A small floor robot drives on two wheels, each mounted directly on the output shaft of a gearbox. Design the hub between shaft and tyre. Distances run from the gearbox's face along the shaft.

- Shaft: a hexagon 6.3 mm across flats, from 3.5 to 13.5 mm, with a pilot hole in its end for a 2.9 mm thread-forming screw (head 5.5 across, 2.4 high).
- A bearing boss, 15.5 mm across, stands 3 mm out of the gearbox, whose end is rounded about the shaft at a radius of 23.5 mm.
- Tyre: from 1 to 19 mm, soft, bored 56 mm, with six grooves 4 mm wide that reach a radius of 29.5 mm.
- Load: 14 N on the wheel, 0.65 N m at stall.
- Hair and grit wind round anything that turns. Keep them from the bearing.
- Nothing may stand out past the tyre's outer face.
- 120,000 a year.

Torque passes from a small hexagon to a soft tyre, so both joints must lock by shape. The hub is ABS, moulded in two halves without slides.

The rim is 57 mm across, which stretches the tyre by 1 mm. Six keys, 4 mm wide and 1 mm proud, fill its grooves and stop it creeping.

The hexagonal socket is 10 mm deep in a boss 11.5 mm across, with about 2 mm of wall at the corners. At 0.65 N m each flat bears 650 / (6 × 1.23) = 88 N on half its width, about 5 MPa. The screw only holds the hub on.

A 2 mm web joins boss and rim, stiffened by six ribs 3 mm high. It lies 3.5 mm inside the outer face, so the screw's head is sunk. On the gearbox side the rim ends 1 mm short of the plane of the gearbox's face, but alone it can't keep hair from the bearing. It is 52.6 mm across inside and the gearbox's rounded end only 47 mm, so a ring 2.8 mm wide stands open for more than half the way round, and with the rim alone hair could wind round the shaft in the 0.5 mm between hub and bearing boss. So the web carries a collar round the bearing boss, 17 mm across inside and 20 mm outside at its root. It ends 1 mm from the gearbox's face and so overlaps the boss by 2 mm, with a gap of 0.9 mm round it. Hair that gets in winds round the collar; to reach the shaft, hair or grit would have to pass the collar's end and turn back along the boss.

The model, in CadQuery:

```python
"""Wheel hub. The gearbox's face is at z = 0, and the shaft runs toward -z."""

import math
import cadquery as cq

WALL = 2
DRAFT = 0.6  # degrees
FILLET = WALL / 2
CLEAR = 3.2
HEX_AF = 6.4
WHEEL_W = 18
WHEEL_Y = 99
HUB_D = 57
COLLAR = (17, 20)  # inside and outside, round the gearbox's bearing boss
ARM_Y = 118

WHEEL_HEX = (-3.5, -13.5)
HUB_IN = WHEEL_Y - ARM_Y  # the tyre's outer face, from the gearbox's face
HUB_OUT = HUB_IN + WHEEL_W

BOSS_D = 11.5
RIM_IN = HUB_D / 2 - 2.2


def lean(height):
    """How far a drafted wall leans in over a height."""
    return abs(height) * math.tan(math.radians(DRAFT))


web = WHEEL_HEX[1] - WALL
floor = web + WALL

# rim, web and boss
hub = (
    cq.Workplane("XZ")
    .polyline([
        (0, web),
        (RIM_IN - lean(web - HUB_IN), web),
        (RIM_IN, HUB_IN),
        (HUB_D / 2, HUB_IN),
        (HUB_D / 2 - lean(WHEEL_W), HUB_OUT),
        (RIM_IN, HUB_OUT),
        (RIM_IN - lean(HUB_OUT - floor), floor),
        (BOSS_D / 2, floor),
        (BOSS_D / 2 - lean(WHEEL_HEX[0] - floor), WHEEL_HEX[0]),
        (0, WHEEL_HEX[0]),
    ])
    .close()
    .revolve(360, (0, 0, 0), (0, 1, 0))
    .edges("%CIRCLE")
    .filter(lambda e: web - 0.01 < e.Center().z < floor + 0.01)
    .fillet(FILLET)
)

keys = (
    cq.Workplane("XY", origin=(0, 0, HUB_IN))
    .polarArray(HUB_D / 2 - 0.5, 0, 360, 6)
    .rect(3, 4)
    .extrude(WHEEL_W, taper=DRAFT)
)

# keeps hair off the shaft
collar = (
    cq.Workplane("XZ")
    .polyline([
        (COLLAR[0] / 2, floor),
        (COLLAR[1] / 2, floor),
        (COLLAR[1] / 2 - lean(HUB_OUT - floor), HUB_OUT),
        (COLLAR[0] / 2 + lean(HUB_OUT - floor), HUB_OUT),
    ])
    .close()
    .revolve(360, (0, 0, 0), (0, 1, 0))
)

rib_ends = (5, HUB_D / 2 - 1.5)
ribs = (
    cq.Workplane("XY", origin=(0, 0, floor))
    .polarArray(sum(rib_ends) / 2, 0, 360, 6)
    .rect(rib_ends[1] - rib_ends[0], 1.5)
    .extrude(3)
)

hex_pocket = (
    cq.Workplane("XY", origin=(0, 0, WHEEL_HEX[0]))
    .polygon(6, 2 * HEX_AF / math.sqrt(3))
    .extrude(WHEEL_HEX[1] - WHEEL_HEX[0], taper=DRAFT)
)
screw_hole = cq.Workplane("XY", origin=(0, 0, web)).circle(CLEAR / 2).extrude(WALL)

result = hub.union(keys).union(collar).union(ribs).cut(hex_pocket).cut(screw_hole)
```
